Design the partition for a round serving tray with three equal compartments. Three of them, glued into a hub, make a divider that the user drops in at any angle and lifts out again, in dry winters and damp summers.

From the tray's axis: the hub has a radius of 20 mm and is 43 mm high. Its slot for this part is 12.2 mm wide, open at top and bottom, with a flat floor at 12 mm. The tray's wall is at radius 214.5 mm, give or take 0.5. The tray's floor is flat, and the rim's top is 43 mm above it; don't go higher. Two hand notches, opposite each other and each 32° wide, cut the wall down to 15 mm above the floor.

Food on either side should stay apart up to at least 35 mm. Loads are only knocks from fingers, but people will lift the divider out crooked, and it mustn't jam. It touches dry food. 60,000 a year.

Length is what matters here: too long and the divider jams, too short and nuts slip past. I use acacia with the grain lengthwise, since wood hardly moves that way.

The arm is sawn from planed strip, 12 × 43 mm, and the router crowns its outer end to length. At 201.5 mm from the slot's floor it ends 1 mm short of the wall, or 0.94 mm at the edges of its flat end.

That end falls back 1.5 mm towards top and bottom and has 2 mm corners, so the wall meets a curve and not a sharp corner when the divider is lifted askew.

In front of a hand notch the arm misses the 35 mm: above 15 mm, food can get round its end. A longer arm would no longer drop in at any angle, and notches that stop at 35 mm would be only 8 mm deep, too shallow for a hand. So the brief's needs collide here, and the lead engineer has to choose: accept the miss and give the user a note, or give up the free angle and have the tray hold the divider clear of the notches. I'd take the note: set one arm midway between the notches. The other two then stand 30° from the notches' middles, clear of their edges at 16°.

The full 43 mm height brings the top level with hub and rim. The first 7 mm stays square to fill the hub's slot, with 0.2 mm for glue. Beyond it the long edges are rounded 1 mm for fingers and cloth. Food-safe varnish finishes it.

The part in FreeCAD (millimetres):

```python
"""Divider arm. x = 0 is the floor of the hub's slot, 12 mm out from the tray's axis; z = 0 is the tray's floor."""

import FreeCAD as App
import Part
from FreeCAD import Vector

EASE = 1  # radius on the arm's long edges
RIM_R, RIM_T, RIM_H = 228.5, 14, 55
RIM_RI = RIM_R - RIM_T
FLOOR_T = 12
DIVIDER_H = RIM_H - FLOOR_T
DIVIDER_PLAY = 1
SLOT_R = 12
ARM_T = 12
ARM_CORNER = 2
ARM_CROWN = 1.5  # the end falls back at top and bottom, so that a divider lifted askew cannot jam
ARM_L = RIM_RI - DIVIDER_PLAY - SLOT_R
TENON_L = 7

corner = ARM_L - ARM_CROWN
y0 = -ARM_T / 2
sides = Part.makePolygon([
    Vector(corner, y0, DIVIDER_H),
    Vector(TENON_L, y0, DIVIDER_H),
    Vector(TENON_L, y0, 0),
    Vector(corner, y0, 0),
])
end = Part.Arc(
    Vector(corner, y0, 0),
    Vector(ARM_L, y0, DIVIDER_H / 2),
    Vector(corner, y0, DIVIDER_H),
).toShape()
arm = Part.Face(Part.Wire(sides.Edges + [end])).extrude(Vector(0, ARM_T, 0))

# the two corners at the outer end
corner_edges = [
    e for e in arm.Edges
    if e.BoundBox.YLength > EASE and e.BoundBox.XMin > TENON_L + EASE
]
arm = arm.makeFillet(ARM_CORNER, corner_edges)

# the outlines of both side faces, except where they meet the tenon
long_edges = [
    e for e in arm.Edges
    if e.BoundBox.YLength < EASE / 2 and e.BoundBox.XMax > TENON_L + EASE
]
arm = arm.makeFillet(EASE, long_edges)

# the tenon stays square and fills its slot
tenon = Part.makeBox(TENON_L, ARM_T, DIVIDER_H, Vector(0, y0, 0))

result = arm.fuse(tenon).removeSplitter()
Part.show(result)
```
